A cutting table has a water tray whose floor, front and rear are one folded trough, open at both ends. Design the piece that closes an end.

Datum: the plane of the trough's cut edge, with z up from the underside of its floor and y from its middle.

- Trough: 1.5 mm stainless 304, 1,390 mm wide and 70 high outside, with bends of 5.5 mm outside radius at floor and top.
- At the top its two walls turn inward as rims 15 mm wide, which leaves y −680 to +680 open.
- The table's legs stand 3.5 mm outside the datum plane.

The joint must stay watertight with 60 mm of water (0.6 kPa), under hot spatter and rust-laden sludge. People lean over the top edge and lift the tray by it. We need 1,000 a year.

The piece has to seal a long edge, stay straight and be safe to grip. I use 1.5 mm stainless 304, the trough's own metal and thickness, so the two fuse evenly in a TIG weld and neither corrodes the other.

The upright repeats the trough's outline, 1,390 x 70 mm with 5.5 mm corners; with the rim unfolded, the blank is about 82 mm high. It covers the cut edge except the last 1.2 mm of each rim, and the weld runs along the outside. It takes 1.5 of the 3.5 mm before the legs.

Water presses little, but a free edge of this length would wave and cut hands. A 15 mm rim folded inward stiffens it and continues the trough's rims. It is 1,359.4 mm long, which leaves 0.3 mm at each end. Notches 1.5 mm wide beside the fold free the bend from the flat corners.

The piece is laser-cut, its edges are broken by 0.3 mm, and it is folded once. Passivation follows the welding.

The part in OpenSCAD (millimetres):

```openscad
// Tray side. The outer face on x = 0, so the datum, the trough's cut edge, lies at x = -1.5; the rim lies between those of front and rear.

$fn = 96;

EDGE_BREAK = 0.3;  // on the cut outline of sheet pieces that a hand meets and that are too large to tumble
TRAY = 1390;
TRAY_H = 70;
TRAY_RIM = 15;
TRAY_R = 4;
SHEET_T = 1.5;

rim = TRAY / 2 - TRAY_RIM - 0.3;
eps = 0.01;

module rounded(w, h, r, grow = 0) {
    offset(r = r + grow)
        square([w - 2 * r, h - 2 * r], center = true);
}

// A rounded sheet with both faces' edges broken, its upper face on z = 0.
module sheet(w, h, r) {
    translate([0, 0, -SHEET_T])
        hull() {
            linear_extrude(SHEET_T)
                rounded(w, h, r, -EDGE_BREAK);
            translate([0, 0, EDGE_BREAK])
                linear_extrude(SHEET_T - 2 * EDGE_BREAK)
                    rounded(w, h, r);
        }
}

// The cutter for a rounded opening in the sheet, flared at both faces.
module opening(w, h, r) {
    translate([0, 0, -SHEET_T / 2])
        for (face = [0, 1])
            mirror([0, 0, face])
                hull() {
                    translate([0, 0, -eps])
                        linear_extrude(SHEET_T / 2 - EDGE_BREAK + eps)
                            rounded(w, h, r);
                    translate([0, 0, SHEET_T / 2 + eps])
                        linear_extrude(eps)
                            rounded(w, h, r, EDGE_BREAK + eps);
                }
}

// The middle of the sheet's thickness, which reaches the cut ends.
module core_section() {
    translate([1.5 * SHEET_T, 0])
        square([SHEET_T - 2 * EDGE_BREAK, 2 * rim], center = true);
}

// Across the bent sheet, at its distance from the axis of the bend.
module strip_section() {
    hull() {
        core_section();
        translate([1.5 * SHEET_T, 0])
            square([SHEET_T, 2 * (rim - EDGE_BREAK)], center = true);
    }
}

// The upright, the bend and the rim, with the axis of the bend on z.
module folded() {
    rim_length = TRAY_RIM - 2 * SHEET_T;

    rotate([90, 0, 0])
        linear_extrude(TRAY_H / 2 - 2 * SHEET_T)
            strip_section();

    rotate_extrude(angle = 90)
        strip_section();

    rotate([0, 0, 90])
        rotate([-90, 0, 0])
            hull() {
                linear_extrude(rim_length - EDGE_BREAK)
                    strip_section();
                linear_extrude(rim_length)
                    core_section();
            }
}

module side() {
    rotate([90, 0, 90])
        difference() {
            translate([0, TRAY_H / 2, 0])
                sheet(TRAY, TRAY_H, TRAY_R + SHEET_T);
            translate([0, TRAY_H, 0])
                opening(2 * (rim + SHEET_T), 6 * SHEET_T, 0.7);
        }

    translate([-2 * SHEET_T, 0, TRAY_H - 2 * SHEET_T])
        rotate([90, 0, 0])
            folded();
}

side();
```
